Design the closure for the open lower end of an air valve's cylinder. A piston spool moves above it. Heights are from the shoulder in the bore, up being into the cylinder.
- Bore: 36 mm above the shoulder, 38 mm below it. The housing ends 16 mm below the shoulder, and nothing may stick out.
- A 2.5 mm air hole enters the bore wall, centred at +7.8 mm, and must stay open.
- The spool's 14 mm stub comes to rest on the plug at +6.6 mm.
- A DIN 472 retaining ring, 38 × 1.5, sits from −2.1 to −3.6 mm.
- Seal: one O-ring, 31.5 × 2.5.
- Load: 8.3 bar on the 36 mm bore, 845 N outward; or the spool's push, about 400 N.
- A mechanic must be able to pull it out with pliers.
- 4,000 a year.

The plug is a stepped, round part, so I turn it from aluminium 6061-T6 bar and tumble it to take off sharp edges.

Its body is 35.9 mm in diameter and its top stands at +6.6 mm. That stops the spool at the right height and lies level with the lower edge of the air hole. A 37.9 mm head, 2 mm thick, fits between shoulder and retaining ring with 0.1 mm of play. The shoulder stops the plug going in too far, and the ring takes the 845 N outward.

The O-ring groove has a root of 32 mm, which squeezes the cord from 2.5 to 2.0 mm, or 20%. It is 3.15 mm wide, so the rubber can spread. A chamfer on the top edge helps the plug into the bore.

For removal there is a 13 mm knob on a 9 mm neck. It ends 13.1 mm below the shoulder, inside the housing, with 12.5 mm of room round it for pliers.

The model, in CadQuery:

```python
"""Valve plug. Up is +z, into the cylinder; the bore's shoulder, from which the brief gives heights, is at z = -18.8 (MOUTH_TOP)."""

import cadquery as cq

BIG_BORE = 36
MOUTH_D = 38
MOUTH_TOP = -18.8
CLIP_Z = -22.4
CLIP_T = 1.5
PLUG_TOP, PLUG_RING_Z, PLUG_RING_ROOT, PLUG_RING_GROOVE = -12.2, -15.3, 32, 3.15
KNOB_D, KNOB_NECK, KNOB_L, KNOB_T = 13, 9, 11, 3

PLUG_R, PLUG_HEAD_R, PLUG_FACE = BIG_BORE / 2 - 0.05, MOUTH_D / 2 - 0.05, CLIP_Z + CLIP_T
PLUG_BOTTOM = PLUG_FACE - KNOB_L
PLUG_SIDE = [
    (PLUG_R - 0.3, PLUG_TOP),
    (PLUG_R, PLUG_TOP - 0.6),
    (PLUG_R, MOUTH_TOP - 0.1),
    (PLUG_HEAD_R - 0.2, MOUTH_TOP - 0.1),
    (PLUG_HEAD_R, MOUTH_TOP - 0.3),
    (PLUG_HEAD_R, PLUG_FACE),
]

# Its head lies between the bore's shoulder and a retaining ring; pliers draw it out by the knob
plug = (
    cq.Workplane("XZ")
    .polyline([(0, PLUG_TOP), *PLUG_SIDE, (0, PLUG_FACE)])
    .close()
    .revolve(360, (0, 0, 0), (0, 1, 0))
)
ring_groove = (
    cq.Workplane("XY")
    .workplane(offset=PLUG_RING_Z - PLUG_RING_GROOVE / 2)
    .circle(PLUG_R + 1)
    .circle(PLUG_RING_ROOT / 2)
    .extrude(PLUG_RING_GROOVE)
)
neck = (
    cq.Workplane("XY")
    .workplane(offset=PLUG_BOTTOM + KNOB_T)
    .circle(KNOB_NECK / 2)
    .extrude(KNOB_L - KNOB_T)
)
knob = cq.Workplane("XY").workplane(offset=PLUG_BOTTOM).circle(KNOB_D / 2).extrude(KNOB_T)

result = plug.cut(ring_groove).union(neck).union(knob)
```
